- A wooden figure lifts a barbell with two forearms, which are joined by dowels and swing together. This is one of them.
- Datum: the elbow axis, with distances along the forearm, positive toward the barbell.
- 6 mm dowels cross it at 0 (elbow) and at −26.5 mm, where a hand-worked water cylinder pushes. Both must be fast in it.
- The barbell's 6 mm axle lies at 90 mm, parallel to them. A thin hand on the forearm's side face carries it, so the forearm must end before 87 mm.
- Tape goes round forearm and hand from 50 to 68 mm, and a strap runs on over the axle.
- If the barbell is held fast, the cylinder puts up to 0.7 N·m into the pair at the elbow.
- Weight at the barbell end costs thumb force.
- 4,000 a year.

A 12 mm square pine stick is ample. At the elbow hole its section modulus is about 250 mm³, so even if one arm took the whole 0.7 N·m the stress would be 2.8 MPa.

The stick runs from −35 to 80 mm. That leaves 8.5 mm of wood beyond the centre of the lower dowel, and 7 mm between the tip and the axle.

Weight matters most at the far end, so one face tapers from 15 mm onward to a chisel tip 1 mm thick. This removes a quarter of the wood and leaves the hand a side face of full length, though it narrows toward the tip. The taper starts 12 mm beyond the edge of the elbow hole.

The stick is sawn, drilled in a jig and tapered with a slanting saw cut. Both holes are 6.1 mm for glued dowels. One shape serves both arms, since it can be turned over.

The model, in build123d:

```python
"""Forearm."""

from build123d import *

STICK = 12
EDGE = 0.5  # sanded edges
GLUE_HOLE = 6.1  # a fixed dowel slides in by hand and is glued
LEAD_IN = 0.3  # on holes and on dowel ends
TIE_AT = -26.5
FOREARM_HOLES = (TIE_AT, 0)
FOREARM_FROM, FOREARM_TO = -35, 80
TAPER_FROM, TAPER_TIP = 15, 1  # one face of each forearm runs out to a chisel tip


def stick(start, end, width=STICK, height=STICK, y=0):
    """A planed length along x."""
    with BuildSketch(Plane.YZ.offset(start), mode=Mode.PRIVATE) as section:
        with Locations((y, 0)):
            RectangleRounded(width, height, EDGE)
    extrude(section.sketch, amount=end - start)


def cross_hole(middle, along, d, through=STICK):
    """A hole right through, with a lead-in at both mouths."""
    for out in (Vector(along), -Vector(along)):
        with Locations(Plane(Vector(middle) + out * through / 2, z_dir=out)):
            CounterSinkHole(d / 2, d / 2 + LEAD_IN, through, 90)


with BuildPart() as arm:
    stick(FOREARM_FROM, FOREARM_TO)
    split(bisect_by=Plane((TAPER_FROM, -STICK / 2, 0), z_dir=(TAPER_TIP - STICK, FOREARM_TO - TAPER_FROM, 0)))
    for x in FOREARM_HOLES:
        cross_hole((x, 0, 0), (0, 0, 1), GLUE_HOLE)

result = arm.part
```
